Two of these hold the foot of the cylinder that lifts a mower's boom. Datum is the pin's axis, 36 mm above a 12 mm steel base plate. The plate offers a strip from 65 mm ahead of the pin to 42 mm behind it; ahead lies an opening, behind the plate's edge. The pin is 25 mm thick and must not turn: its head has a hole for an M6 screw 19 mm from the axis. The cylinder's eye, 80 mm wide, swings between the lugs. It pulls with 23.6 kN and pushes with 31.4, shared by the two, and leans forward by 11 to 28 degrees from upright. Mud and shocks. 160 a year.

Each lug takes half the push, 15.7 kN. I cut it from 8 mm S355: on the 25 mm pin that is 79 MPa of bearing pressure, and the M6 keeper screw gets 8 mm of thread.

Round the pin the outline has a 28 mm radius. In pull, 11.8 kN meets about 246 mm2 beside the finished holes, some 48 MPa.

The foot widens to 89 mm, from 55 ahead of the pin to 34 behind. It nearly fills the strip and leaves 10 and 8 mm for the weld at its ends. With the cylinder pushing at its steepest lean, the foot sees about 60 MPa.

The keeper's hole lies ahead of the pin, where the outline is wider. The pin holes are reamed in line after both lugs are welded, since welding pulls them askew. Cut at the finished 25 mm, they would leave the reamer nothing to true them with, so I cut them at 24 mm, which leaves it 0.5 mm all round.

The part in OpenSCAD (millimetres):

```openscad
// Cylinder lug.

$fn = 96;

NOSE_Z = 438;
NOSE_T = 12;
LIFT_PIVOT = [-280, 580];
RAM_FOOT = [310, -82];
PIN_D = 25;
REAMING = 1;  // left in the pin's hole, which is reamed after welding
KEEPER = 19;
CHEEK_T = 8;
FOOT_PLATE_T = 12;

// Hole for a pivot pin, still to be reamed, with the thread of its keeper screw at that angle.
module pin_hole(keeper = 180) {
    circle(d = PIN_D - REAMING);
    rotate(keeper) translate([KEEPER, 0]) circle(d = 6);
}

height = LIFT_PIVOT[1] + RAM_FOOT[1] - NOSE_Z - NOSE_T - FOOT_PLATE_T;
base = [-55, 34];
radius = 28;
thickness = CHEEK_T;

module lug() {
    linear_extrude(height = thickness, center = true)
        difference() {
            hull() {
                translate([base[0] + 10, -height]) circle(r = 10);
                translate([base[1] - 10, -height]) circle(r = 10);
                circle(r = radius);
            }
            translate([-200, -height - 40]) square([400, 40]);
            pin_hole();
        }
}

lug();
```
